The upper half of a hand-held remote's case closes its top and both ends over a lower channel 82.4 mm long and 58 mm wide, whose underside is 21.6 mm below the top face. Four press-in spacers, which need 4.2 mm holes, clamp the circuit board from above at x = ±33, y = ±19 mm from the top's centre. Two rocker switches on that board come up at x = ±19, y = -8 with bezels of 15 x 21 mm, flush with the top. A cable header, 32 x 8.8 mm, stands through at y = 16, and its latch ears reach 22 mm either side of centre when open. The lid has to lift off with all of these left in place. It is handled by children, and 500 are made a year.

Since the switches and header stay on the board, every window has to be larger than what passes through it. The rocker windows are 16 x 22 mm, 0.5 mm clear of the bezels all round. The header's window is 50 x 10.8 mm: 1 mm clear along each side, and about 3 mm beyond the open ears.

The rest is a channel of 1.5 mm aluminium, 86 mm long outside, with both ends bent down. That leaves 83 mm inside, or 0.3 mm of play at each end of the lower channel. The end walls are 21.3 mm high and stop 0.3 mm above the table, so the remote stands on its floor.

Laser cutting makes all the windows in the flat without tooling, and 0.8 mm radii take the sharpness out of their corners. Wall corners are rounded to 2 mm for children's hands. The lid is powder coated, with the spacers' holes masked.

The part in CadQuery (millimetres):

```python
"""Remote lid. Top and ends of the remote; z = 0 is its top face."""

import cadquery as cq

CORNER_R = 2
STANDOFF_D = 4.2  # M3 self-clinching standoffs and their holes, which are kept free of powder
PCB_T = 1.6
LATCH_W = 8.8
CASE_L, CASE_W, CASE_T, CASE_PLAY = 86, 58, 1.5, 0.3  # two crossed channels of sheet, bent to a radius of their thickness
TRAY_STANDOFF_H, LID_STANDOFF_H = 6, 14  # from the sheets' outer faces; the board is clamped between them
REMOTE_BOARD_TOP = TRAY_STANDOFF_H + PCB_T
CASE_H = REMOTE_BOARD_TOP + LID_STANDOFF_H
LID_H = CASE_H - CASE_PLAY
REMOTE_SCREW_X, REMOTE_SCREW_Y = 66, 38
ROCKER_X, ROCKER_Y, REMOTE_HEADER_Y = 19, -8, 16
ROCKER_W = 13
ROCKER_L = 19
BEZEL_W = 1
WINDOW_PLAY = 0.5
ROCKER_WINDOW = tuple(size + 2 * (BEZEL_W + WINDOW_PLAY) for size in (ROCKER_W, ROCKER_L))
LATCH_WINDOW, WINDOW_R = (50, LATCH_W + 2), 0.8  # long enough for the ears to swing out by 45 degrees and lift the socket


def channel(span, height, length, plane):
    """Sheet bent to a U that stands on z = 0, with its section in that plane and round corners on its walls."""
    along = cq.selectors.ParallelDirSelector(plane.zDir)
    across = cq.selectors.ParallelDirSelector(plane.xDir)
    inside = (
        cq.Workplane(plane)
        .center(0, CASE_T + height)
        .rect(span - 2 * CASE_T, 2 * height)
        .extrude(length / 2, both=True)
        .faces("<Z").edges(along).fillet(CASE_T)
    )
    return (
        cq.Workplane(plane)
        .center(0, height / 2)
        .rect(span, height)
        .extrude(length / 2, both=True)
        .faces("<Z").edges(along).fillet(2 * CASE_T)
        .cut(inside)
        .faces(">Z").edges(across).fillet(CORNER_R)
    )


blank = channel(CASE_L, LID_H, CASE_W, cq.Plane.named("XZ"))
standoff_holes = (
    cq.Workplane("XY")
    .rarray(REMOTE_SCREW_X, REMOTE_SCREW_Y, 2, 2)
    .circle(STANDOFF_D / 2)
    .extrude(-CASE_T)
)
rocker_windows = (
    cq.Workplane("XY")
    .pushPoints([(-ROCKER_X, ROCKER_Y), (ROCKER_X, ROCKER_Y)])
    .rect(*ROCKER_WINDOW)
    .extrude(-CASE_T)
    .edges("|Z").fillet(WINDOW_R)
)
latch_window = (
    cq.Workplane("XY")
    .center(0, REMOTE_HEADER_Y)
    .rect(*LATCH_WINDOW)
    .extrude(-CASE_T)
    .edges("|Z").fillet(WINDOW_R)
)
lid = (
    blank.rotate((0, 0, 0), (1, 0, 0), 180)
    .cut(standoff_holes)
    .cut(rocker_windows)
    .cut(latch_window)
)

result = lid
```
